Between a motor's rear face and its encoder there must be a housing for the shaft coupling. Its front face is the datum, against a gasket 0.4 thick when squeezed.

The motor offers a 94 H7 register, 3 deep, and four M5 threads, 11 deep, on a 102 circle at 45°. The encoder's mounting plate, 92 across, seats 41.5 behind the datum. It has a 74 mm spigot, 5 long, with an O-ring, and four M3 x 10 countersunk screws on an 83 circle at 0° and 90°.

The coupling is 22 across and lies from 17.6 to 40.6. Its clamp screw, 21 behind the datum and 8 off the axis, must be reached from below with a hex key. A bought M12 x 1.5 plug with a 15 mm head closes that opening.

The encoder weighs 0.3 kg. IP65. 2,000 a year.

The shape is a cup with a flange, and its two ends must line up the encoder with the shaft. A380 die casting gives the cup; both ends are then turned.

In front a 93.96 spigot, 2.8 long, enters the register without touching bottom through the gasket. The flange is 120 across and 6 thick. The cup tapers from 95 to 91 mm. Twelve ribs, 2.6 thick, brace it to the flange, and scallops of about 6 mm radius make room for the M5 heads.

The rear has a 74 mm bore for the plate's spigot. Pads inside thicken its rim, so that the M3 threads, 8 deep, stay blind.

The access hole lies 24 behind the datum at 255°, between two ribs and 15° off the bottom. Its 10.5 mm core spans the clamp screw's position. With the shaft turned a little, the key goes in at a slant and meets the offset screw. A pad inside gives the plug 6.4 mm of thread.

CAD program (FreeCAD, mm):

```python
"""Encoder adapter."""

from math import cos, radians, sin, tan
import FreeCAD as App
import Part
from FreeCAD import Vector

SPIGOT_PLAY = 0.04
LEAD_IN, STOCK, DRAFT = 0.5, 0.6, 1.5
PITCH = {2.5: 0.45, 3: 0.5, 4: 0.7, 5: 0.8, 8: 1.25, 12: 1.75}
CLEAR = {2.5: 2.9, 3: 3.4, 4: 4.5, 5: 5.5, 8: 9}
DRILL_POINT = 118
ADAPTER_REGISTER, ADAPTER_CIRCLE = 94, 102
ADAPTER_D, ADAPTER_T, ADAPTER_L, CUP_D, CUP_END_D = 120, 6, 41.5, 95, 91
ADAPTER_RIBS, ADAPTER_RIB_T, ADAPTER_RIB_R, SCALLOP_R = 12, 2.6, 54, 6
PLUG_AT, PLUG_ANGLE, PLUG_D, PLUG_PITCH, PLUG_SEAT = -24, 255, 12, 1.5, 45  # underneath
PLATE_SPIGOT = 74
PLATE_CIRCLE = 83


def polar(radius, angle):
    return radius * cos(radians(angle)), radius * sin(radians(angle))


def around(shape, count, start=0):
    """Copies of a shape, evenly spaced around the shaft."""
    return [shape.rotated(Vector(0, 0, 0), Vector(0, 0, 1), start + i * 360 / count) for i in range(count)]


def outline(corners):
    """Closed wire through corners (point, radius); radius 0 leaves the corner sharp."""
    stops = []
    for i, (point, radius) in enumerate(corners):
        if radius:
            before = (corners[i - 1][0] - point).normalize()
            after = (corners[(i + 1) % len(corners)][0] - point).normalize()
            half = before.getAngle(after) / 2
            middle = point + (before + after).normalize() * (radius / sin(half) - radius)
            stops.append([point + before * (radius / tan(half)), middle, point + after * (radius / tan(half))])
        else:
            stops.append([point])
    edges = []
    for previous, stop in zip(stops[-1:] + stops[:-1], stops):
        edges.append(Part.LineSegment(previous[-1], stop[0]).toShape())
        if len(stop) > 1:
            edges.append(Part.Arc(*stop).toShape())
    return Part.Wire(edges)


def half_section(*points):
    """Corners (radius, z); a third number rounds the corner."""
    return Part.Face(outline([(Vector(p[0], 0, p[1]), p[2] if len(p) > 2 else 0) for p in points]))


def revolve(section):
    return section.revolve(Vector(0, 0, 0), Vector(0, 0, 1), 360)


def rectangle(centre, length, width, corner=0):
    x, y = length / 2, width / 2
    return outline([(centre + Vector(i, j, 0), corner) for i, j in ((-x, -y), (x, -y), (x, y), (-x, y))])


def tapered_block(centre, length, width, height, taper, corner=0):
    """A rectangle drawn out along z, narrowing by the taper on every side."""
    inset = abs(height) * tan(radians(taper))
    start = rectangle(centre, length, width, corner)
    end = rectangle(centre + Vector(0, 0, height), length - 2 * inset, width - 2 * inset, corner - inset if corner else 0)
    return Part.makeLoft([start, end], True, True)


def radial(angle, radius, z):
    """A placement that faces outward from the shaft."""
    return App.Placement(Vector(*polar(radius, angle), z), App.Rotation(Vector(0, 0, 1), Vector(*polar(1, angle), 0)))


def facing_rear(z):
    return App.Placement(Vector(0, 0, z), App.Rotation(Vector(1, 0, 0), 180))


def tap_drill(size, depth, pitch=None):
    """Diameter and full depth of the core hole under a thread."""
    pitch = pitch or PITCH[size]
    return round(size - pitch, 2), round(depth + 2 * pitch, 1)


def tapped_hole(size, depth, pitch=None):
    """A thread at its major diameter, with the core hole and the drill's point below it."""
    core, drilled = tap_drill(size, depth, pitch)
    point = core / 2 / tan(radians(DRILL_POINT / 2))
    return revolve(half_section((0, 0), (size / 2, 0), (size / 2, -depth), (core / 2, -depth), (core / 2, -drilled), (0, -drilled - point)))


ADAPTER_SPIGOT_R, ADAPTER_SPIGOT_L, ADAPTER_END_T = (ADAPTER_REGISTER - SPIGOT_PLAY) / 2, 2.8, 7
ADAPTER_FRONT = [(40, ADAPTER_SPIGOT_L), (ADAPTER_SPIGOT_R - LEAD_IN, ADAPTER_SPIGOT_L), (ADAPTER_SPIGOT_R, ADAPTER_SPIGOT_L - LEAD_IN), (ADAPTER_SPIGOT_R, 0), (ADAPTER_D / 2 + 1, 0)]
ADAPTER_BORE = [(PLATE_SPIGOT / 2 + LEAD_IN, -ADAPTER_L), (PLATE_SPIGOT / 2, LEAD_IN - ADAPTER_L), (PLATE_SPIGOT / 2, ADAPTER_END_T + 1 - ADAPTER_L)]
PLATE_SCREW_THREAD, PLUG_THREAD = 8, 10.5


def encoder_adapter_casting():
    k, cup, end = STOCK, CUP_D / 2, CUP_END_D / 2
    rib = tapered_block(Vector(50, 0, 1 - ADAPTER_T), 13, ADAPTER_RIB_T, ADAPTER_T - ADAPTER_L, 1)
    rib = rib.common(revolve(half_section((end - 1, 0), (ADAPTER_RIB_R, 0), (ADAPTER_RIB_R, -ADAPTER_T), (end, 0.5 - ADAPTER_L), (end - 1, 0.5 - ADAPTER_L))))
    body = revolve(half_section(
        (42.3, ADAPTER_SPIGOT_L + k), (ADAPTER_SPIGOT_R + 0.4, ADAPTER_SPIGOT_L + k), (ADAPTER_SPIGOT_R + k, k), (ADAPTER_D / 2, k), (ADAPTER_D / 2 - 0.2, -ADAPTER_T, 0.8),
        (cup, -ADAPTER_T, 1), (end, -ADAPTER_L - k), (PLATE_SPIGOT / 2 - 0.9, -ADAPTER_L - k), (PLATE_SPIGOT / 2 - 0.5, ADAPTER_END_T - ADAPTER_L),
        (41, ADAPTER_END_T - ADAPTER_L, 1.5)))
    inside = ADAPTER_END_T - ADAPTER_L - 1
    # keep the plate's threads blind
    boss = Part.makeCone(3.6, 3.6 - 5.5 * tan(radians(3)), 5.5, Vector(PLATE_CIRCLE / 2 - 0.2, 0, inside))
    # thread for the plug
    pad = tapered_block(Vector(PLUG_SEAT - 4.2, 0, inside), 5, 19, ADAPTER_L - ADAPTER_END_T + PLUG_AT + 9, DRAFT, 1.5)
    casting = body.multiFuse(around(rib, ADAPTER_RIBS) + around(boss, 4) + around(pad, 1, PLUG_ANGLE)).removeSplitter()
    scallop = Part.makeCone(SCALLOP_R + 0.4, SCALLOP_R - 0.6, ADAPTER_L, Vector(ADAPTER_CIRCLE / 2, 0, -ADAPTER_T - ADAPTER_L))
    return casting.cut(around(scallop, 4, 45)).removeSplitter()


adapter = encoder_adapter_casting()
adapter = adapter.common(revolve(half_section(*ADAPTER_FRONT, (ADAPTER_FRONT[-1][0], -ADAPTER_L), *ADAPTER_BORE)))

screw_hole = Part.makeCylinder(CLEAR[5] / 2, ADAPTER_T + 1, Vector(ADAPTER_CIRCLE / 2, 0, -ADAPTER_T - 1))
adapter = adapter.cut(around(screw_hole, 4, 45))

plate_thread = tapped_hole(3, PLATE_SCREW_THREAD).translated(Vector(PLATE_CIRCLE / 2, 0, 0))
plate_thread = plate_thread.transformed(facing_rear(-ADAPTER_L).toMatrix())
adapter = adapter.cut(around(plate_thread, 4))

plug = radial(PLUG_ANGLE, PLUG_SEAT, PLUG_AT).toMatrix()
adapter = adapter.cut(Part.makeCylinder(PLUG_D / 2 + 2, 5).transformed(plug))
adapter = adapter.cut(tapped_hole(PLUG_D, PLUG_THREAD, PLUG_PITCH).transformed(plug))

result = adapter.removeSplitter()
Part.show(result)
```
